A floor robot's left drive wheel hangs on this swing arm, which also houses its gears. Datum: pivot axis at the motor's face; x to the axle, which trails behind the pivot, 4.6° below level when driving; y up, z outboard; mm.

- Motor: 24.4 × 30.8, inboard; spigot 6.4, M2 holes at y ±8.5.
- Inboard bearing: bore 28.1, z −21.5 to −19.5. The cover carries the outboard one.
- Gear pins: 2 mm, from z 0.8, at x 15 and 30; gear radii 12.8 and 12.4.
- Axle: x 50, bush 6 × 10 × 10 from z −4; gear radius 15.8.
- Wheel: 64 across, z −17.5 to −1.5.
- Cover: joint z 14; 2.2 screws at (−10.6, 0), (22.5, ±13.6), (70.4, 0).
- Spring: 8.4 N at (−9.7, 23.3, 12.8).
- Driving: the case's rim rests against a stop 18.6 above the axle, z 11 to 17.
- Dropped 26° from there: stop on an edge 1.5 behind the pivot, 16–18 above; cut a light beam 4.2 behind, 24.3–29.3 above, z −8.5.
- Stall: 0.55 N m at the axle. Dust, hair.
- 100,000 yearly.

Gear centres must hold under 0.55 N m, and the arm has to slide in its bearing. Glass-filled nylon, PA6-GF30, does both and moulds all these seats at once.

The motor's sleeve is also the journal: 27.5 mm outside in the 28.1 mm bore, so the motor lies on the pivot and needs no bracket.

The case is two circles, of 14.2 and 18.6 mm radius, joined by tangents. With 1.7 mm walls it leaves about 1 mm round the axle's gear. Bosses hold the pins in 2.0 mm holes. The bush is pressed into 9.96 mm against a shoulder.

One 3 mm horn does three jobs. It carries the spring's eye, meets the lower stop, and has a 1.8 mm flag that cuts the beam. The spring bends it with 8.4 × 10.8 = 91 N mm; over the case's 14 mm depth alone that is 91 / 21 = 4 MPa.

The model, in build123d:

```python
"""Left gear case."""

import math
from build123d import *

WALL, DRAFT, RIB_DRAFT = 2, 1, 0.6
SMALL_PILOT = 1.7
SMALL_BOSS = 5
WHEEL_D = 64
AXLE_Z = WHEEL_D / 2
ARM_L, PIVOT_Z, DROP = 50, 36, 26
ARM_TILT = math.degrees(math.asin((PIVOT_Z - AXLE_Z) / ARM_L))
GEAR_PINS, GEAR_PIN_Z = (15, 30), 0.8  # from the motor, along the arm; floor of their holes
PIN_BOSS = 3.8
CASE_JOINT = 14
CASE_WALL = 1.7
CASE_R = (14.2, 18.6)
CASE_SCREWS = [(-10.6, 0), (22.5, 13.6), (22.5, -13.6), (70.4, 0)]
SLEEVE_L = 22.5
SLEEVE_D = 27.5
MOTOR_D = 24.4
MOTOR_SCREW = 8.5
MOTOR_BOSS = 6.4
MOTOR_EDGE = 0.8
BUSH_Z = -4
HORN_L, HORN_T, HORN_END, EYE_AT = 28, 3, -18.5, (25, 3.5)
HORN_ANGLE = 90 + ARM_TILT + DROP  # upright at full drop
HORN_FLAG = (7, 1.8)  # reach and thickness; it cuts its beam 5 degrees before full drop


def polar(r, angle):
    return r * math.cos(math.radians(angle)), r * math.sin(math.radians(angle))


def lean(height, draft=DRAFT):
    return height * math.tan(math.radians(draft))


def outline(*corners):
    """A polygon; a third number rounds that corner."""
    with BuildSketch() as shape:
        Polygon(*[c[:2] for c in corners], align=None)
        for x, y, r in [c for c in corners if len(c) == 3]:
            fillet(shape.vertices().sort_by_distance((x, y, 0))[0], r)
    return shape.sketch


def disc(d):
    with BuildSketch() as shape:
        Circle(d / 2)
    return shape.sketch


def lobes(r0, r1, length):
    """Two circles on the x axis and their tangents."""
    slant = 90 + math.degrees(math.asin((r1 - r0) / length))
    (x0, y0), (x1, y1) = polar(r0, slant), polar(r1, slant)
    with BuildSketch() as shape:
        with BuildLine():
            ThreePointArc((x0, y0), (-r0, 0), (x0, -y0))
            Line((x0, -y0), (length + x1, -y1))
            ThreePointArc((length + x1, -y1), (length + r1, 0), (length + x1, y1))
            Line((length + x1, y1), (x0, y0))
        make_face()
    return shape.sketch


def prism(sketch, z0, z1, draft=0, mode=Mode.ADD, on=Plane.XY, r=0):
    """The sketch at z0, extruded to z1 and narrowing by the draft on its way; r rounds its edges at z1."""
    solid = extrude(sketch, amount=abs(z1 - z0), dir=(0, 0, z1 - z0), mode=Mode.PRIVATE).solid()
    if draft:
        solid = solid.draft(solid.faces().filter_by(Plane.XY, reverse=True), Plane.XY, math.copysign(draft, z1 - z0))
    if r:
        solid = solid.fillet(r, solid.faces().sort_by(Axis.Z, reverse=z1 < z0)[-1].edges())
    add(on.location * Pos(0, 0, z0) * solid, mode=mode)


def post(d, z0, z1, draft=RIB_DRAFT, mode=Mode.ADD, on=Plane.XY):
    """A round boss from z0 to its free end z1, where it is d across."""
    high = abs(z1 - z0)
    solid = Solid.make_cone(d / 2 + lean(high, draft), d / 2, high) if draft else Solid.make_cylinder(d / 2, high)
    add(on.location * Pos(0, 0, z0) * Rot(0 if z1 > z0 else 180, 0, 0) * solid, mode=mode)


def boss(d, floor, z1, r=WALL / 2, draft=RIB_DRAFT):
    """A post with its foot rounded into the floor that it stands on."""
    foot, sunk = d / 2 + lean(abs(z1 - floor), draft), floor - math.copysign(0.5, z1 - floor)
    turned([(0, sunk), (foot + 1.2 * r, sunk), (foot + 1.2 * r, floor), (foot, floor, r), (d / 2, z1), (0, z1)])


def bore(d, z0, z1, draft=0, on=Plane.XY):
    """A hole from its mouth z0 to its floor z1, where it is d across."""
    post(d, z0, z1, draft, Mode.SUBTRACT, on)


def seat(d, z0, z1, draft=0):
    """A hole with a lead-in at its mouth z0; with draft, it is d across 4 below the mouth."""
    way = math.copysign(1, z1 - z0)
    turned([(0, z0), (d / 2 + 0.3, z0), (d / 2 + lean(3.7, draft), z0 + 0.3 * way), (d / 2 + lean(4 - abs(z1 - z0), draft), z1), (0, z1)], mode=Mode.SUBTRACT)


def pilot(d, z0, z1):
    """The cored hole of a thread-forming screw."""
    seat(d, z0, z1, RIB_DRAFT if abs(z1 - z0) > 7 else 0)


def turned(profile, start=0, arc=360, mode=Mode.ADD):
    """A profile of (radius, z) revolved about z."""
    add(Rot(0, 0, start) * revolve(Plane.XZ * outline(*profile), Axis.Z, arc, mode=Mode.PRIVATE), mode=mode)


def inside_corners(builder, *levels):
    """The sharp inside corners of a part; with levels, those that lie flat at these heights."""
    part, sides = builder.part, {}
    for face in part.faces():
        for edge in face.edges():
            if not levels or any(all(abs((edge @ t).Z - z) < 0.01 for t in (0.2, 0.5)) for z in levels):
                sides.setdefault(edge, []).append(face)
    turns = {edge: faces[0].normal_at(edge @ 0.5) - faces[1].normal_at(edge @ 0.5) for edge, faces in sides.items() if len(faces) == 2}
    return ShapeList(edge for edge, turn in turns.items() if turn.length > 0.5 and part.is_inside(edge @ 0.5 + 0.02 * turn))


def case_outline(grow=0):
    return lobes(CASE_R[0] + grow, CASE_R[1] + grow, ARM_L)


horn = Plane.XY.rotated((0, 0, HORN_ANGLE))
with BuildPart() as sleeve:  # the motor's sleeve is the inner journal
    with Locations(horn):
        boss(SLEEVE_D, 0, -SLEEVE_L)
    prism(case_outline(-0.02), CASE_JOINT, -SLEEVE_L, RIB_DRAFT, Mode.INTERSECT)
with BuildPart() as case:
    prism(case_outline(), CASE_JOINT, 0, RIB_DRAFT)
    add(sleeve.part)
    root, half, (reach, thick) = CASE_R[0] - 1.5, HORN_T / 2, HORN_FLAG
    with BuildSketch(mode=Mode.PRIVATE) as blade:
        add(outline((root, half), (root, -half), (HORN_L - thick, -half, 1), (HORN_L - thick, -reach), (HORN_L, -reach), (HORN_L, half)))
        Circle(CASE_R[0] - 0.15)
        fillet([v for v in blade.vertices() if root < v.X < CASE_R[0]], WALL / 2)
    prism(blade.sketch, CASE_JOINT, HORN_END, RIB_DRAFT, on=horn)
    prism(outline((EYE_AT[0] - 4, 0), (EYE_AT[0] - 2.5, -EYE_AT[1] - 2.5, 2), (EYE_AT[0] + 2.5, -EYE_AT[1] - 2.5, 2), (EYE_AT[0] + 2.8, 0)), CASE_JOINT - 2.5, CASE_JOINT, on=horn)
    bore(2, CASE_JOINT, 0, on=horn.shift_origin(horn.from_local_coords((EYE_AT[0], -EYE_AT[1]))))
    prism(case_outline(-CASE_WALL), CASE_JOINT, WALL, RIB_DRAFT, Mode.SUBTRACT, r=CASE_WALL / 2)
    prism(disc(MOTOR_D + 0.1 + 2 * lean(SLEEVE_L, RIB_DRAFT)), -SLEEVE_L, 0, RIB_DRAFT, Mode.SUBTRACT, r=MOTOR_EDGE)
    bore(MOTOR_BOSS + 0.1, 0, WALL)
    with GridLocations(0, 2 * MOTOR_SCREW, 1, 2):
        bore(2.2, 0, WALL)
    with Locations(*CASE_SCREWS[:-1]):
        post(SMALL_BOSS - 0.2, 1, CASE_JOINT)
    with Locations(CASE_SCREWS[-1]):
        post(SMALL_BOSS, CASE_JOINT, 0)
    fillet([e for e in inside_corners(case) if e.center().X > GEAR_PINS[0] and e.bounding_box().size.Z > CASE_JOINT / 2], 0.8)
    with Locations(*CASE_SCREWS):
        pilot(SMALL_PILOT, CASE_JOINT, WALL)
    for x, d, z in zip(GEAR_PINS, (5, PIN_BOSS), (2.8, 6.3)):
        with Locations((x, 0)):
            post(d, 1, z, 0)
            bore(2, z, GEAR_PIN_Z)
    with Locations((ARM_L, 0)):
        boss(13.6, 0, BUSH_Z)
        boss(13.6, WALL, BUSH_Z + 11.2)
        seat(10.1, BUSH_Z, BUSH_Z + 4, RIB_DRAFT)
        bore(9.96, BUSH_Z + 4, BUSH_Z + 10)  # the bush is shut in between this shoulder and the wheel's hub
        bore(6.8, 0, CASE_JOINT)

result = case.part
```
